An M12 clamp bolt, its nut (18 mm across flats, 10.8 high) and its washer (30 mm across, 6 thick, edges chamfered 0.5 mm) must be kept apart electrically from the steel bar they press on, with 8 mm through air and 14 mm over surfaces. Heights count from the bar's seat, which has an 18 mm hole broken to 19 mm; the bolt ends 27.6 mm above it. Toward the bar's middle the seat ends at a 1 mm step up, 17.5 mm from the bolt's axis. Fins at the bar's potential stand 18.4 mm either side of the axis, widening to 19.1 mm at 23 mm up. Below, the bolt crosses a 17.5 mm hole in a heat sink at the bar's potential, from −19.5 to −42 mm, then enters another 17.5 mm hole at −68 mm, in metal at its own potential. During assembly the part must find that last hole at least 3 mm before the heat sinks close. It carries 17 kN at up to 130 °C. Quantity: 10,000 a year.

One piece does both jobs, because a joint between a tube and a washer would open a short path to the bar. A cup 23 mm high surrounds washer and nut. The surface path climbs about 14.5 mm of wall and crosses a 1.5 mm rim, 16 mm in all. The air path from a nut corner over the rim to a fin is about 10 mm.

The floor is 3 mm thick. A 20 mm recess keeps the washer off the part over the bar's hole, and the remaining ring carries 17,000/346 = 49 MPa. Hot and always loaded, it wants a thermoset, so I use injection-moulded BMC.

The sleeve is 76 mm long and enters the last hole by 8 mm. It tapers 0.5° inside and out, from 17.6 to 16.3 mm, which keeps its wall at 1.9 mm and helps it find the hole. The cup has 1° of draft.

The model, in FreeCAD:

```python
"""Insulator."""

import math

import FreeCAD as App
import Part
from FreeCAD import Vector

BREAK = 0.5  # size of chamfers and small fillets
CUP_D, CUP_H, CUP_WALL, CUP_DRAFT = 33.8, 23, 1.5, 1
SLEEVE_D, SLEEVE_DRAFT = 17.6, 0.5
CUP_FLOOR, SLEEVE_L, SLEEVE_BORE = 3, 76, 12.5
RELIEF_D = 20  # recess in the floor: the washer presses only where the bar backs it

UP, DOWN = Vector(0, 0, 1), Vector(0, 0, -1)


def drafted(radius, height, draft, z, direction=UP):
    """Cone that starts at height z and widens by the draft angle."""
    end_radius = radius + height * math.tan(math.radians(draft))
    return Part.makeCone(radius, end_radius, height, Vector(0, 0, z), direction)


def circles(shape, radius, z):
    """Circular edges of the given radius at height z."""
    return [
        e
        for e in shape.Edges
        if isinstance(e.Curve, Part.Circle)
        and abs(e.Curve.Radius - radius) < 0.01
        and abs(e.Curve.Center.z - z) < 0.01
    ]


# Cup
insulator = drafted(CUP_D / 2, CUP_H, CUP_DRAFT, 0)
insulator = insulator.makeFillet(CUP_WALL, circles(insulator, CUP_D / 2, 0))
inner_r = CUP_D / 2 - CUP_WALL
insulator = insulator.cut(drafted(inner_r, CUP_H, CUP_DRAFT, CUP_FLOOR))
insulator = insulator.makeFillet(BREAK, circles(insulator, inner_r, CUP_FLOOR))

# Sleeve
sleeve = drafted(SLEEVE_D / 2, SLEEVE_L, -SLEEVE_DRAFT, 0, DOWN)
insulator = insulator.fuse(sleeve).removeSplitter()
insulator = insulator.makeFillet(BREAK, circles(insulator, SLEEVE_D / 2, 0))
end_r = SLEEVE_D / 2 - SLEEVE_L * math.tan(math.radians(SLEEVE_DRAFT))
insulator = insulator.makeChamfer(BREAK, circles(insulator, end_r, -SLEEVE_L))
insulator = insulator.cut(
    drafted(SLEEVE_BORE / 2, SLEEVE_L + CUP_FLOOR, SLEEVE_DRAFT, -SLEEVE_L)
)

# Relief
insulator = insulator.cut(drafted(RELIEF_D / 2, BREAK, -45, CUP_FLOOR, DOWN))

result = insulator
Part.show(result)
```
